The battery of a drop-proof sensor robot lies on foam in a tray. This part shuts the tray and carries a circuit board above it.

Datum: the tray's mouth, plus outward, centred on the tray.
- Tray opening 35.2 x 62.2 mm, with 2 mm walls.
- A 3 mm foam pad on the 31 x 58 mm pack must be held down to 2.1 mm, which is flush with the mouth.
- Circuit board: 58 x 56 x 1.6 mm, underside at +3.9 mm, with four holes on 48 x 46 mm; the 46 runs along the tray.
- Below those holes, M3 threaded inserts are flush with the mouth. M3 x 10 screws pass through the board.
- In a landing the 38 g pack is slowed at an estimated 5.9 km/s², and pushes outward with 224 N.
- The robot is over its weight target, so keep this light.
- Quantity: 200 a year.

The same four screws hold both lid and board, so the lid is also the board's spacer. It is printed in PA12 powder, since 200 a year do not repay a mould.

A flat plate of 39.2 x 66.2 x 1.6 mm covers the tray and its walls, and presses the pad to 2.1 mm. The screw holes lie outside the plate. Four 8 mm bosses, 3.9 mm high, stand there with 3.4 mm holes, and two bars 4.8 mm wide tie them together across the lid. The screws reach 10 - 1.6 - 3.9 = 4.5 mm into their inserts.

Ribs 2 mm wide stiffen the long edges. They and the bars stop 0.3 mm short of the board. The board thus rests on the bosses alone in normal use, but backs the lid once the pack bows it outward by 0.3 mm. How lid and board share the 224 N is to be settled by a drop test.

The part in build123d (millimetres):

```python
"""Battery lid. Shuts the tray at z = 0, and stands the video board off."""

from build123d import *

FIT = 0.3  # gap between the board and the bars and ribs under it
THIN = 1.6
BATTERY = (31, 58, 12)
CUSHION_SET = 2.1
TRAY, TRAY_WALL = tuple(size + 2 * CUSHION_SET for size in BATTERY), 2
BOSS_D, BOARD_HOLES, BOARD_Z = 8, (48, 46), 12
M3_CLEAR = 3.4
BASE = (Align.CENTER, Align.CENTER, Align.MIN)


def board_holes(z=0):
    return [Pos(x * BOARD_HOLES[0] / 2, y * BOARD_HOLES[1] / 2, z) for x in (1, -1) for y in (1, -1)]


height = BOARD_Z - TRAY[2] / 2
with BuildPart() as lid:
    Box(TRAY[0] + 2 * TRAY_WALL, TRAY[1] + 2 * TRAY_WALL, THIN, align=BASE)
    with GridLocations(0, BOARD_HOLES[1], 1, 2):  # bars from boss to boss
        Box(BOARD_HOLES[0], BOSS_D - 2 * THIN, height - FIT, align=BASE)
    with GridLocations(TRAY[0] + TRAY_WALL, 0, 2, 1):  # edge ribs
        Box(TRAY_WALL, TRAY[1] + 2 * TRAY_WALL, height - FIT, align=BASE)
    with Locations(board_holes()):
        Cylinder(BOSS_D / 2, height, align=BASE)
        Hole(M3_CLEAR / 2)

result = lid.part
```
